Design the plate that joins a bought swivel castor to the rocking arm above it. The arm is a steel plate 10 mm thick standing on edge; its near face is 11 mm to one side of the castor's swivel axis, and its level lower edge is where the seat is welded. From the axis that edge runs level for 42 mm one way, to the arm's rounded nose, and for 90 mm the other. The castor's top plate is 100 x 85 x 4 mm, with four holes for M8 x 12 screws at 80 x 60 mm, put in from below. The wheel trails the axis by 30 mm in any direction and carries up to 2.5 kN in a pallet robot indoors. Each robot has two, so 300 are needed a year.

Because the arm stands beside the swivel axis, the wheel's load bends this plate. At worst the wheel trails away from the arm and the lever is 41 mm. The seat is 112 mm long, but the arm's level edge meets only 42 + 56 = 98 mm of it. S235 plate of 8 mm then sees 2500 x 41 / (98 x 8² / 6) = 98 MPa, without counting the castor's own plate.

The 8 mm also gives each M8 thread a full diameter of engagement. The 12 mm screws end flush with the top, so they need no nuts beside the arm's weld. The outline of 112 x 92 mm puts every hole's centre 16 mm, two diameters, from the edges. It is a flat laser-cut blank with four tapped holes and 5 mm corners.

The part in OpenSCAD (millimetres):

```openscad
// Front castor seat.

$fn = 96;

CORNERS = [[-1, -1], [1, -1], [-1, 1], [1, 1]];  // the signs of x, along the arm, and of y, across it
CASTOR_PITCH = [80, 60];
CASTOR_SEAT_T = 8;

CASTOR_BOLTS = [for (s = CORNERS) [s[0] * CASTOR_PITCH[0] / 2, s[1] * CASTOR_PITCH[1] / 2]];
SEAT_X = CASTOR_PITCH[0] / 2 + 16;
SEAT_Y = CASTOR_PITCH[1] / 2 + 16;

module plan() {
    offset(r = 5)
        offset(delta = -5)
            square([2 * SEAT_X, 2 * SEAT_Y], center = true);
}

module holes(points, diameter) {
    for (p = points)
        translate(p)
            circle(d = diameter);
}

linear_extrude(height = CASTOR_SEAT_T)
    difference() {
        plan();
        holes(CASTOR_BOLTS, 8);
    }
```
